- Latch lever between the hand lever's link and the contact carrier of a breaker. Latched, it passes on the link's push; released, it gives way and the contacts open.
- Datum: its pivot, a 2 mm plastic peg on the carrier. x runs toward the trip post, y toward the breaker's front.
- Link: a 1.5 mm wire at (4.0, 0.5), pushing with 31 N along a line that passes 1.33 mm from the pivot and turns the pawl onto the post.
- Trip post, of glass-filled plastic: its top face begins at (6.7, 0.7) and rises by 8° away from the pivot, up to x = 8.8.
- The post swings away by 0.12 mm per degree, 10° in all, and must let go at about 5°.
- From latched, the pawl turns 10° one way and about 42° the other.
- It lies between two faces 1.2 mm apart.
- 30,000 a year, indoors.

In 1.2 mm of space this lever must carry 31 N and slip off a small edge reliably. A flat steel blank 1 mm thick does that. It is C45, hardened to 45 HRC, because the nose slides off glass-filled plastic at every trip and must keep its edge.

The two holes are 4.03 mm apart: 2.1 mm for the peg and 1.6 mm for the link. The body round them is 4.5 mm wide, which leaves 1.2 mm of steel beside the larger hole.

The nose reaches 7.3 mm from the pivot and so overlaps the post by 0.6 mm. At 0.12 mm per degree, 5° of trip movement frees it. The link presses it down with 31 × 1.33 / 7 = 5.9 N, or about 10 MPa on 0.6 × 1 mm, which the plastic post can bear.

The nose's underside has the post's 8° slope. The faces thus meet flat, and the slope helps the post slide out.

The model, in CadQuery:

```python
"""Pawl. With the link it is a knee that stands 1.3 short of straight: the link's 31 N press its nose onto the trip bar's post with 6 N.
Drawn from the carrier's axis, not from the pivot, which stands at (7.3, 6.3); x runs from the trip post toward the pivot, against the brief's x, and y toward the breaker's front."""

from math import acos, atan2, cos, degrees, dist, radians, sin, tan
import cadquery as cq

LEVER_AXIS = (0, 56.5)
LEVER_SWING = 70
CRANK = 4.5
CRANK_OFF = 27
LINK_L = 9
LINK_D = 1.5
CARRIER_AXIS = (8, 42.5)
LINK_RADIUS = 7.6
PIN_D = 2
PAWL_AXIS = (7.3, 6.3)
CATCH_H = 7
CATCH_SLOPE = 8
PAWL_BACK = 8.6
PAWL_T = 1
PAWL_W = 4.5
CATCH_W = 0.6
TRIP_Z = (-4.8, -2.7)


def polar(radius, angle, about=(0, 0)):
    return about[0] + radius * cos(radians(angle)), about[1] + radius * sin(radians(angle))


def bearing(start, end):
    return degrees(atan2(end[1] - start[1], end[0] - start[0]))


def mid(span):
    return (span[0] + span[1]) / 2


def link_end(crank_pin, pivot=CARRIER_AXIS, radius=LINK_RADIUS, side=-1):
    """Where the link's end stands on a circle round a pivot: the carrier's axis, while the pawl is latched."""
    span = dist(pivot, crank_pin)
    opening = degrees(acos((span**2 + radius**2 - LINK_L**2) / (2 * span * radius)))
    return polar(radius, bearing(pivot, crank_pin) + side * opening, pivot)


LINK_END_ON = bearing(CARRIER_AXIS, link_end(polar(CRANK, CRANK_OFF - LEVER_SWING, LEVER_AXIS)))
PAWL_EYE = polar(LINK_RADIUS, LINK_END_ON)


def on_catch(x):
    """A point of the face on which pawl and trip bar meet. Its slope takes a sixth off the friction, and still locks."""
    return x, CATCH_H + (CATCH_W - x) * tan(radians(CATCH_SLOPE))


nose = (
    cq.Workplane("XY", origin=(0, 0, TRIP_Z[0]))
    .moveTo(*on_catch(0))
    .lineTo(*on_catch(PAWL_EYE[0]))
    .lineTo(PAWL_EYE[0], PAWL_BACK)
    .lineTo(0.6, PAWL_BACK)
    .tangentArcPoint((0, PAWL_BACK - 0.6), relative=False)
    .close()
    .extrude(PAWL_T)
)

holes = (
    cq.Workplane("XY", origin=(0, 0, TRIP_Z[0]))
    .moveTo(*PAWL_AXIS)
    .circle((PIN_D + 0.1) / 2)
    .moveTo(*PAWL_EYE)
    .circle((LINK_D + 0.1) / 2)
    .extrude(PAWL_T)
)

result = (
    cq.Workplane("XY", origin=(mid((PAWL_EYE[0], PAWL_AXIS[0])), mid((PAWL_EYE[1], PAWL_AXIS[1])), TRIP_Z[0]))
    .slot2D(dist(PAWL_EYE, PAWL_AXIS) + PAWL_W, PAWL_W, bearing(PAWL_EYE, PAWL_AXIS))
    .extrude(PAWL_T)
    .union(nose)
    .cut(holes)
)
```
